Design the propeller that turns clockwise, seen from above, on a 7-inch quadcopter. Each craft has two of this hand, so we need 40,000 a year.

It sits on a flat face 13 mm across, over an M5 stud that rises 14.2 mm. A lock nut 7.1 mm high, with a flange 11.8 mm across, clamps it and must find full thread. Friction under the nut drives it.

Diameter is 177.8 mm and pitch 4 inches. The next rotor's axis is 193 mm away. It runs at up to 21,500 rpm and should give 28 N in bursts. It flies from -10 to 40 °C and will often hit grass and branches, where we would sooner see it bend than shatter.

Polycarbonate bends before it breaks, and at this volume a mould is the only sensible way to make an aerofoil. Three blades spread the thrust over more area than two at the same diameter.

The hub is 7 mm high, all that the stud leaves under the nut, and 13.5 mm across. Its bore is 5.1 mm. Six blind pockets thin the hub, so that it cools more evenly.

The root works hardest. A blade of about 2.3 g, centred 40 mm out, pulls with about 460 N at full speed; over 33 mm² that is 14 MPa. Its third of the thrust adds roughly 26 MPa in bending. The sum, about 40 MPa, is below yield, but fatigue has to be tested. So the root is 3.8 mm thick and has a 0.8 mm fillet into the hub.

Outward the blade thins to 1.3 mm, which still fills in the mould, and its trailing edge tapers to 0.3 mm.

The part in FreeCAD (millimetres):

```python
"""Clockwise propeller."""

import math
import FreeCAD as App
import Part
from FreeCAD import Vector

LEAD_IN = 0.3
HUB_D, HUB_H, HUB_BORE, HUB_DRAFT, BLADES = 13.5, 7, 5.1, 1, 3
ROOT_FILLET = 0.8
HUB_POCKETS, POCKET_D, POCKET_H = 6, 1.8, 4.5
BLADE = [(4, -4.1, 4.4, 2.2, 4.6, 3.9, 1.3, 0.6), (9, -5.0, 5.7, 1.6, 5.4, 3.8, 1.0, 0.6), (15, -6.0, 7.5, 1.0, 6.4, 3.1, 0.6, 0.6), (22, -7.0, 9.5, 0.7, 7.4, 2.4, 0.3, 0.6),
         (30, -7.3, 10.6, 0.9, 7.8, 2.0, 0.3, 0.6), (40, -7.1, 10.6, 1.6, 7.8, 1.7, 0.3, 0.6), (52, -6.6, 9.8, 2.4, 7.4, 1.5, 0.3, 0.9), (64, -5.9, 8.2, 3.2, 6.9, 1.4, 0.3, 1.1),
         (75, -5.1, 6.3, 3.9, 6.5, 1.3, 0.3, 1.1), (83, -4.5, 4.3, 4.5, 6.2, 1.3, 0.3, 1.1), (88.8, -4.0, 0.0, 5.0, 5.7, 1.3, 0.3, 0.8)]
NOSE_RUN = 0.6
LEAST_WALL = 1.3  # between its nose and its tapered tail the aerofoil keeps a wall that fills
CAMBER = 0.04
ORIGIN, Z_AXIS = Vector(0, 0, 0), Vector(0, 0, 1)


def rounded(corners):
    """A face from corners (x, z) or (x, z, radius)."""
    points, arcs = [Vector(c[0], 0, c[1]) for c in corners], []
    for k, corner in enumerate(corners):
        r = corner[2] if len(corner) > 2 else 0
        p = points[k]
        a = (points[k - 1] - p).normalize()
        b = (points[(k + 1) % len(points)] - p).normalize()
        half = a.getAngle(b) / 2
        back = r / math.tan(half)
        if back > 1e-6:
            arcs.append((p + a * back, p + (a + b).normalize() * (r / math.sin(half) - r), p + b * back))
        else:
            arcs.append((p, None, p))
    edges = []
    for (start, middle, end), after in zip(arcs, arcs[1:] + arcs[:1]):
        if middle is not None:
            edges.append(Part.Arc(start, middle, end).toShape())
        if (after[0] - end).Length > 1e-6:
            edges.append(Part.LineSegment(end, after[0]).toShape())
    return Part.Face(Part.Wire(edges))


def turned(profile):
    """A solid of revolution about z from corners (radius, z)."""
    return rounded(profile).revolve(ORIGIN, Z_AXIS, 360)


def blade_point(row, u):
    """A point of the aerofoil: u runs from -1 at the trailing edge along the face to 0 at the round nose, and along the back to 1."""
    r, y0, y1, z0, z1, thick, edge, tail_run = row
    chord, aft = y1 - y0, u * u * (2.7 - 1.7 * abs(u))
    fore = 1 - aft
    tail = edge + (LEAST_WALL - edge) * math.tanh(fore * chord / tail_run)
    wall = tail * math.sqrt(math.tanh(aft * chord / NOSE_RUN)) + (thick - LEAST_WALL) * 1.5 * math.sqrt(3 * aft) * fore
    middle = z0 + (z1 - z0) * fore + 4 * CAMBER * chord * fore * aft
    return Vector(r, y0 + chord * fore, middle + math.copysign(wall / 2, u) * math.hypot(1, (z1 - z0) / chord))


def blade_section(row, steps=12):
    places = [k / steps for k in range(-steps, steps + 1)]
    points = [blade_point(row, u) for u in places]
    outline = Part.BSplineCurve()
    outline.interpolate(Points=points, Parameters=places)
    return Part.Wire([outline.toShape(), Part.LineSegment(points[-1], points[0]).toShape()])


def make_anticlockwise_propeller():
    draft = math.tan(math.radians(HUB_DRAFT)) * HUB_H / 2
    r, bore, c = HUB_D / 2, HUB_BORE / 2, LEAD_IN
    pocket = turned([(0, 0), (POCKET_D / 2, 0), (POCKET_D / 2 - 0.1, POCKET_H, 0.6), (0, POCKET_H)])
    pocket.translate(Vector((r + bore) / 2, 0, 0))

    hub = turned([(bore + c, 0), (r, 0), (r - 2 * draft, HUB_H, 0.4), (bore, HUB_H), (bore, c)])
    hub.rotate(ORIGIN, Z_AXIS, 180 / BLADES)
    blade = Part.makeLoft([blade_section(row) for row in BLADE], True, False, False, 8)
    prop = hub.fuse([blade.rotated(ORIGIN, Z_AXIS, 360 * k / BLADES) for k in range(BLADES)]).removeSplitter()

    # the long edges where the blades meet the hub
    roots = [e for e in prop.Edges if isinstance(e.Curve, Part.BSplineCurve) and e.Length > r
             and math.hypot(e.CenterOfMass.x, e.CenterOfMass.y) < r]
    prop = prop.makeFillet(ROOT_FILLET, roots)
    return prop.cut([pocket.rotated(ORIGIN, Z_AXIS, (180 + 360 * k) / HUB_POCKETS) for k in range(HUB_POCKETS)])


other_hand = make_anticlockwise_propeller()

result = other_hand.mirror(ORIGIN, Vector(0, 1, 0))
Part.show(result)
```
